- Closes the cell bay in the underside of a toy quadcopter. Children must not open it without a tool, and no fastener may come away from it.
- Datum: craft centre on the floor, x to the heel, z up; mm.
- Opening: x -25.45 to 32.8, 21 wide, with a half-round heel end, in a floor from z 4 to 5. Ahead of x -22.3 its sides curve in at a radius of 10.5, to 20 wide at the front edge, whose corners have a radius of 1.
- Ahead of the opening the floor's upper side is free for 5, between two stops 9 apart.
- At x 29.5 a boss faces down at z 6.1, with an M2 thread from z 7.1 to 10.1.
- The cell's underside is at z 6.2, x -24 to 19. Two foam pads, 10 x 5 x 2, stand on the hatch at x -16 and 9 and press the cell upward.
- The craft's feet are at z 0; nothing may touch the floor.
- Number: 100,000 a year.

One tool-worked fastener is enough if the other end hooks in. A tab 8 mm wide passes between the stops and reaches 1.8 mm over the floor; the screw holds the heel end.

The screw is an M2 x 5 with a waist of 1.45 mm. Its thread forms its way through a 1.8 mm hole once and cannot fall back out. The waist is 2 mm long in a 1 mm deep hole, so turning the screw out also lifts the hatch. A cup 1.35 mm deep sinks the 1.3 mm head flush.

The plate is 1.1 mm thick with 0.15 mm of play all round. The pads push on its middle, so two ribs 1.1 mm high run along it, one on each side of them. They end 0.25 mm below the cell.

It is injection moulded in ABS. The gate sits on the tab's tip, out of sight.

CAD program (CadQuery, mm):

```python
"""Hatch. Hooks in at the front and is screwed shut at the heel. The screw's waist stays in its hole, so that turning it out lifts the hatch."""

import cadquery as cq

BODY_L, BODY_R = 72, 13.7
END_X = BODY_L / 2 - BODY_R  # centres of the round toe and heel
SOLE = 4
WALL = 1
RIB = 1.1
PLAY = 0.15
POUCH_L = 40
CELL_W = 20
CELL_BOARD = 3
CELL_X = -24
BAY_GAP = 0.5
HATCH_T, HATCH_TAB_W, HATCH_TAB_L, HATCH_TAB_T, HATCH_RIB_H = 1.1, 8, 1.8, 1.3, 1.1
LOCK_X = 29.5
LOCK_SEAT = 5.1
LOCK_RECESS = 3.9
LOCK_HOLE = 1.8
FLOOR = SOLE + WALL
BAY_Y = CELL_W / 2 + BAY_GAP
CELL_END = CELL_X + POUCH_L + CELL_BOARD
BAY_FRONT, BAY_REAR = CELL_X - BAY_GAP, CELL_END + BAY_GAP
HATCH_TOP, HATCH_FRONT = FLOOR - PLAY, BAY_FRONT - RIB + PLAY
LOCK_FACE = LOCK_SEAT + WALL  # where the hatch bears on its boss


def hatch_plate(inset=0):
    """Fills the opening in the sole: the cell's bay, and the heel behind it, where its plug is stowed."""
    front = cq.Workplane("XY", origin=(HATCH_FRONT + inset, 0, 0)).box(BODY_L, BODY_L, BODY_L, centered=(False, True, True))
    return (
        cq.Workplane("XY", origin=(0, 0, HATCH_TOP))
        .slot2D(2 * (END_X + BAY_Y - inset), 2 * (BAY_Y - inset))
        .extrude(-HATCH_T)
        .intersect(front)
        .faces("<X")
        .edges("|Z")
        .fillet(1 - inset)
    )


# the tab hooks over the sole's floor
tip, edge = HATCH_FRONT - HATCH_TAB_L, HATCH_FRONT + PLAY
tab = (
    cq.Workplane("XZ")
    .polyline([(tip, FLOOR + 0.3), (tip + 0.6, FLOOR), (edge, FLOOR), (edge, HATCH_TOP), (BAY_FRONT, HATCH_TOP), (BAY_FRONT, FLOOR + HATCH_TAB_T), (tip, FLOOR + HATCH_TAB_T)])
    .close()
    .extrude(HATCH_TAB_W / 2, both=True)
)

# two ribs keep it flat under the pads
ribs = (
    cq.Workplane("XY", origin=(BAY_FRONT, 0, HATCH_TOP))
    .pushPoints([(0, (HATCH_TAB_W - WALL) / 2), (0, (WALL - HATCH_TAB_W) / 2)])
    .box(BAY_REAR + RIB - BAY_FRONT, WALL, HATCH_RIB_H, centered=(False, True, False))
)

# a cup takes the screw's head flush
cup = (
    cq.Workplane("XY", origin=(LOCK_X, 0, HATCH_TOP))
    .circle(LOCK_RECESS / 2 + WALL)
    .extrude(LOCK_FACE - HATCH_TOP, taper=5)
)

result = (
    hatch_plate(PLAY)
    .union(tab)
    .union(ribs)
    .union(cup)
    .faces("<Z")
    .workplane(origin=(LOCK_X, 0, 0))
    .cboreHole(LOCK_HOLE, LOCK_RECESS, LOCK_SEAT - HATCH_TOP + HATCH_T)
)
```
